The mower needs grip on a 35 % bank of wet grass, and this is the only part that supplies it. It goes round a finished ASA wheel.

Measure from the wheel's inner edge, z=0, along the axle. The rim is 189 mm across at its outer edge, 0.7 mm more at its inner edge, and 32 mm wide. Its outer face has three recesses 1.2 mm deep, centred at 30°, 150° and 270°, open to the rim and reaching in to radius 84. The shell's arch is 107 mm above the axle. The rolling radius should be 104 mm, which the drive's speed is set for.

Peak torque is 7 N m; at worst one wheel carries 108 N. The mower also crosses paving. Make 120,000 a year.

A separate tyre would have to be stretched on and could creep. TPU injected round the wheel bonds to it instead. At 7 N m the bond sees on average only 7,000 / (2π x 94.6² x 32) = 0.004 MPa, and the three recesses fill with tabs that hold the tread if an edge starts to peel.

The band is about 4.3 mm thick. On it stand two rows of 16 lugs, 5 mm high, 4 mm wide at the tip and 6.6 at the foot, to bite through grass. One row alone would let the wheel drop 1.7 mm between lugs on paving: 104 x (1 − cos 10.3°). With the second row set half a pitch round, the drop is under 0.4 mm.

The mould halves part between the rows, so each row draws to its own side. The tips clear the arch by 3 mm.

CAD program (build123d, mm):

```python
"""Tread, drawn 4.5 degrees round from the wheel: turned about z by LUG_PHASE, its tabs lie in the wheel's recesses at 30, 150 and 270 degrees."""

import math
from functools import cache
from build123d import *

DRAFT = 1
RIB_DRAFT = 0.6
WHEEL_R = 104
TYRE_R = 99
RIM_R = 94.5
TYRE_W = 32
LUGS = 16
LUG_PHASE = -4.5


def tan(degrees):
    return math.tan(math.radians(degrees))


def outline(points, z=0, grow=0):
    """A closed wire of lines and tangent arcs at height z, grown outward by so much."""
    flat = [Vector(p[0], p[1], z) for p in points]
    sense = math.copysign(1, sum(a.cross(b).Z for a, b in zip(flat, flat[1:] + flat[:1])))
    bends = []
    for before, here, after, point in zip(flat[-1:] + flat[:-1], flat, flat[1:] + flat[:1], points):
        a, b = (here - before).normalized(), (after - here).normalized()
        half = tan(a.get_angle(b) / 2)
        corner = here + Vector(a.Y + b.Y, -a.X - b.X) * (sense * grow / (1 + a.dot(b)))
        radius = min(point[2], 0.46 * min((here - before).length, (after - here).length) / half) if len(point) > 2 else 0
        reach = radius and half * max(radius + grow * math.copysign(1, sense * a.cross(b).Z), 0.3)
        bends.append((corner - a * reach, a, corner + b * reach))
    edges = []
    for (start, way, end), following in zip(bends, bends[1:] + bends[:1]):
        if start != end:
            edges.append(Edge.make_tangent_arc(start, way, end))
        edges.append(Edge.make_line(end, following[0]))
    return Wire(edges)


def block(points, z0, z1, draft=DRAFT, grow=0, on=Plane.XY):
    """An outline extruded from z0 to z1, narrowing by the draft."""
    if not draft:
        return on * Solid.extrude(Face(outline(points, z0, grow)), (0, 0, z1 - z0))
    return on * Solid.make_loft([outline(points, z0, grow), outline(points, z1, grow - abs(z1 - z0) * tan(draft))], ruled=True)


def peg(d, z0, z1, draft=DRAFT):
    """A round boss, or the room of a hole: d across at z0, narrowing toward z1."""
    high, foot = abs(z1 - z0), Plane((0, 0, z0), x_dir=(1, 0, 0), z_dir=(0, 0, z1 - z0))
    return Solid.make_cone(d / 2, d / 2 - high * tan(draft), high, foot) if draft else Solid.make_cylinder(d / 2, high, foot)


def turned(profile):
    """A profile of corners (r, z, radius) revolved about z."""
    return Solid.revolve(Plane.XZ * Face(outline(profile)), 360, Axis.Z)


def cut(*shapes):
    add(shapes, mode=Mode.SUBTRACT)


def tread_tabs(draft=0):
    """Three tabs of the tread lie in the wheel's light rim."""
    return [Rot(0, 0, angle) * block([(84, -13, 3), (93, -26), (99, -10), (99, 10), (93, 26), (84, 13, 3)], TYRE_W, TYRE_W - 1.2, draft) for angle in (30, 150, 270)]


def rim():
    return peg(2 * RIM_R, TYRE_W, 0, -RIB_DRAFT)


@cache
def tread_blank():
    """The tread with all that it is moulded over."""
    middle = TYRE_W / 2
    lug = [(TYRE_R - 2, -3.8), (WHEEL_R - 0.05, -2, 0.6), (WHEEL_R - 0.05, 2, 0.6), (TYRE_R - 2, 3.8)]
    with BuildPart() as tread:
        add(turned([(0, 0), (TYRE_R - 0.6, 0, 2), (TYRE_R, middle), (TYRE_R - 0.6, TYRE_W, 2), (0, TYRE_W)]))
        for end, phase in ((TYRE_W - 2, 0), (2, 180 / LUGS)):
            with PolarLocations(0, LUGS, phase):
                add(block(lug, middle, end, RIB_DRAFT))
    return tread.part


with BuildPart() as tread:
    add(tread_blank())
    cut(Rot(0, 0, -LUG_PHASE) * rim().cut(*tread_tabs()))

result = tread.part
```
